- Last piece of the innermost drive shaft in a robot's wrist: it hands the flange's drive round a right angle.
- It runs inside another hollow shaft whose bore is 21 mm between the bearings.
- Along the axis, from the crossing point of the two gear axes: a bearing 15 × 32 × 9 at 26.5 to 35.5, another 15 × 24 × 5 at 92 to 97.
- It meshes with an equal straight bevel gear: 16 teeth, module 2.5, from 15.5 out to a 40 mm pitch circle. Tooth contact is set at assembly.
- A sliding coupling with 16 internal spline teeth, module 0.8, drives it; it can reach in to 100.5 and must engage by 120.
- Up to 12.3 N m, both ways, about 2,500 rpm, oil bath.
- 3,000 a year.

With only 21 mm of bore round it and 15 mm bearings, this has to be a slim solid shaft with its gear made on. A separate gear would have under 3 mm of metal between its keyway and the small end of its teeth.

The thinnest place decides the strength. That is the 10.7 mm neck between journal and spline, where the hob runs out: 16 × 12,300 / (π × 10.7³) = 51 MPa in shear, which is comfortable for 16MnCr5. The spline's tips are 14.4 mm, so both bearings pass over them onto the 15 mm journal.

A 20 mm collar behind the teeth ends at 26. The 0.5 mm shim between it and the front bearing moves the gear in or out of mesh. At the other end a shim at 97 and a circlip at 97.5 take up the end play. The spline teeth run from 108 to 120.

The shaft is turned, its spline hobbed and its bevel teeth milled. After case-hardening, only the bearing seat is ground.

The model, in CadQuery:

```python
"""Input pinion."""

import math
import cadquery as cq


def polar(radius, angle):
    return radius * math.cos(math.radians(angle)), radius * math.sin(math.radians(angle))


PRESSURE_ANGLE = 20
BACKLASH = 0.02  # in modules, off each gear
BEVEL_ADDENDUM, BEVEL_DEDENDUM, BEVEL_RIM, BEVEL_ROOT = 0.8, 1.15, 1.75, 0.56  # in modules; straight stub teeth
SNUG = 0.01
EDGE = 0.5
SPLINE_MODULE, SPLINE_COUNT, SPLINE_START, SPLINE_END = 0.8, 16, 108, 120
MITRE_MODULE, MITRE_COUNT, MITRE_FRONT = 2.5, 16, 15.5
MITRE_SCATTER = 0.05  # what a tooth is cut thinner by, for its distortion in the quench


def half_gap(module, count, backlash, r):
    """Half the angle, in degrees, of the gap between two involute teeth at radius r."""
    pressure = math.radians(PRESSURE_ANGLE)
    here = math.acos(min(1, module * count / 2 * math.cos(pressure) / r))
    return math.degrees((math.pi / 2 + backlash / module) / count - math.tan(pressure) + pressure + math.tan(here) - here)


def turned():
    """The turned blank, with its face cone and back cone, circlip groove and neck."""
    m, front = MITRE_MODULE, MITRE_FRONT
    pitch, tip, rim = m * MITRE_COUNT / 2, m * BEVEL_ADDENDUM / math.sqrt(2), m * BEVEL_RIM / math.sqrt(2)
    collar, shaft = 20 / 2, (15 + SNUG) / 2
    spline = SPLINE_MODULE * (SPLINE_COUNT + 2) / 2
    neck = round(SPLINE_MODULE * (SPLINE_COUNT - 2.5) - 0.1, 1) / 2  # a hob runs out over it
    groove, low, high = 14.3 / 2, 98 - 1.1 / 2, 98 + 1.1 / 2  # DIN 471
    return (
        cq.Workplane("XZ")
        .polyline([
            (0, front),
            (front * (pitch + tip) / (pitch - tip), front),
            (pitch + tip, pitch - tip),
            (pitch - rim, pitch + rim),
            (collar, pitch + rim),
            (collar, 26 - EDGE),
            (collar - EDGE, 26),
            (shaft, 26),
            (shaft, low),
            (groove, low),
            (groove, high),
            (shaft, high),
            (shaft, 100 - (shaft - spline)),
            (spline, 100),
            (neck, 100),
            (neck, SPLINE_START),
            (spline, SPLINE_START),
            (spline, SPLINE_END - EDGE),
            (spline - EDGE, SPLINE_END),
            (0, SPLINE_END),
        ])
        .close()
        .revolve(360, (0, 0, 0), (0, 1, 0))
    )


def spur_gap():
    """The gap between two spline teeth, on the +x side."""
    m, count = SPLINE_MODULE, SPLINE_COUNT
    backlash = BACKLASH * m
    root = m * (count / 2 - 1.25)
    foot, top = root + 0.42 * m, m * (count + 2) / 2 + 0.2 * m
    flank = [polar(r, half_gap(m, count, backlash, r)) for r in (foot + (top - foot) * k / 4 for k in range(5))]
    knee, toe = (
        polar(root + up * m, half_gap(m, count, backlash, foot) - math.degrees(across * m / root))
        for up, across in ((0.12, 0.14), (0, 0.4))
    )
    other = [(u, -v) for u, v in flank[::-1]]
    return (
        cq.Workplane("XY", origin=(0, 0, SPLINE_START))
        .moveTo(*toe)
        .threePointArc(knee, flank[0])
        .spline(flank[1:], includeCurrent=True)
        .lineTo(*other[0])
        .spline(other[1:], includeCurrent=True)
        .threePointArc((knee[0], -knee[1]), (toe[0], -toe[1]))
        .close()
        .extrude(SPLINE_END - SPLINE_START)
    )


def bevel_flank():
    """A flank (height over the pitch cone, half the gap's width) at the heel of a mitre gear, from the root to past the tip."""
    m, count = MITRE_MODULE, MITRE_COUNT * math.sqrt(2)
    pitch, backlash = m * count / 2, BACKLASH * m + MITRE_SCATTER
    flank = [polar(r, half_gap(m, count, backlash, r)) for r in (pitch + m * h for h in (-0.66, 0.15, BEVEL_ADDENDUM + 0.2))]
    return [(-BEVEL_DEDENDUM * m, BEVEL_ROOT * m)] + [(u - pitch, v) for u, v in flank]


def bevel_heel(share=1):
    """The plane across the pitch cone at that share of the way from apex to heel; its u points to the tips."""
    pitch = share * MITRE_MODULE * MITRE_COUNT / 2
    return cq.Plane(origin=(pitch, 0, pitch), xDir=(1, 0, -1), normal=(1, 0, 1))


def bevel_gap():
    """The gap between two bevel teeth, on the +x side."""
    ends = []
    for share in (0.6, 1.1):
        root, low, mid, high = [(u * share, v * share) for u, v in bevel_flank()]
        ends.append(
            cq.Workplane(bevel_heel(share))
            .moveTo(*root)
            .lineTo(root[0], -root[1])
            .lineTo(low[0], -low[1])
            .threePointArc((mid[0], -mid[1]), (high[0], -high[1]))
            .lineTo(*high)
            .threePointArc(mid, low)
            .close()
            .val()
        )
    return cq.Workplane(obj=cq.Solid.makeLoft(ends, True))


def cut_teeth(body, gap, count):
    for k in range(count):
        body = body.cut(gap.rotate((0, 0, 0), (0, 0, 1), (k + 0.5) * 360 / count))
    return body


part = turned()
part = cut_teeth(part, spur_gap(), SPLINE_COUNT)
part = cut_teeth(part, bevel_gap(), MITRE_COUNT)

result = part
```
